A plug is needed for the rear end of a small air cylinder. Measure from its outer face, which a 22 x 1 mm retaining ring holds.
- Housing: 22 mm seat, ending in a step 4.5 mm in; beyond it the bore is 20 mm. The ring needs a little axial play to snap in.
- Seal to the seat: O-ring 19 x 1.5 mm.
- Stop ring, rubbery: 14 mm outside, 2.5 mm high, with a 14.7 mm bead 0.6 mm high at its back. Its front face must lie at 8.5 mm and the piston must touch nothing else.
- Air enters through the bore wall between about 6 and 9.6 mm and must reach the piston.
- Pressure: 1.5 MPa at proof.
- Quantity: 20,000 a year.

The cover is round throughout, so it is turned from 6061-T6 bar and chromated. It guides nothing, and a loose 21.86 mm outside is enough in the 22 mm seat. The flange is 4.2 mm long and stops 0.3 mm short of the step, which gives the ring room to snap in. Air pressure then keeps the cover against the ring.

The O-ring groove has a 19.6 mm root. That leaves 1.2 mm for a 1.5 mm cord, a squeeze of 20 percent. Inside the flange the cover necks down to 17 mm, so air has a 1.5 mm gap all round in the 20 mm bore.

The overall length is 7.5 mm. A pocket 1.5 mm deep leaves the stop ring 1 mm proud, with its face at 8.5 mm. The pocket is 14.1 mm wide with a 14.9 mm undercut at its floor, where the bead snaps in. Behind it 6 mm of solid metal carries the proof load of 570 N.

The part in FreeCAD (millimetres):

```python
"""Head cover."""

import FreeCAD as App
import Part
from FreeCAD import Vector

EDGE = 0.3  # broken edges and lead-ins
SEAT_D = 22
RING_T = 1
REAR_RING_DEPTH = 3
SEAT_DEPTH = 8.5
HEAD_D = SEAT_D - 0.14
NECK_D, COVER_PLAY = 17, 0.3  # the play lets a ring snap in; the air then keeps its cover on it
GASKET_ROOT_D = 19.6
GASKET_GROOVE_W = 2
HEAD_X, HEAD_L = REAR_RING_DEPTH + RING_T, 7.5
HEAD_FLANGE = SEAT_DEPTH - COVER_PLAY - HEAD_X
BUMPER_D = 14
BUMPER_H = 2.5
BUMPER_PROUD = 1
POCKET_D, POCKET_DEPTH, UNDERCUT_D, UNDERCUT_W = BUMPER_D + 0.1, BUMPER_H - BUMPER_PROUD, 14.9, 0.7


def half_section(points):
    """A closed outline of (radius, z) points, to revolve about z."""
    corners = [Vector(r, 0, z) for r, z in points]
    return Part.Face(Part.makePolygon(corners + corners[:1]))


def cover_outline(d, flange, length):
    """From the outer face (z = 0) over gasket groove, flange and neck into the bumper's pocket."""
    r, root, n = d / 2, GASKET_ROOT_D / 2, NECK_D / 2
    land, floor = (flange - GASKET_GROOVE_W) / 2, length - POCKET_DEPTH
    return [(r - EDGE, 0), (r, EDGE), (r, land), (root, land), (root, flange - land), (r, flange - land), (r, flange - EDGE), (r - EDGE, flange),
            (n, flange), (n, length - EDGE), (n - EDGE, length), (POCKET_D / 2 + EDGE, length), (POCKET_D / 2, length - EDGE),
            (POCKET_D / 2, floor + UNDERCUT_W), (UNDERCUT_D / 2, floor + UNDERCUT_W), (UNDERCUT_D / 2, floor)]


section = half_section([(0, 0), *cover_outline(HEAD_D, HEAD_FLANGE, HEAD_L), (0, HEAD_L - POCKET_DEPTH)])
cover = section.revolve(Vector(0, 0, 0), Vector(0, 0, 1), 360)

result = cover
Part.show(result)
```
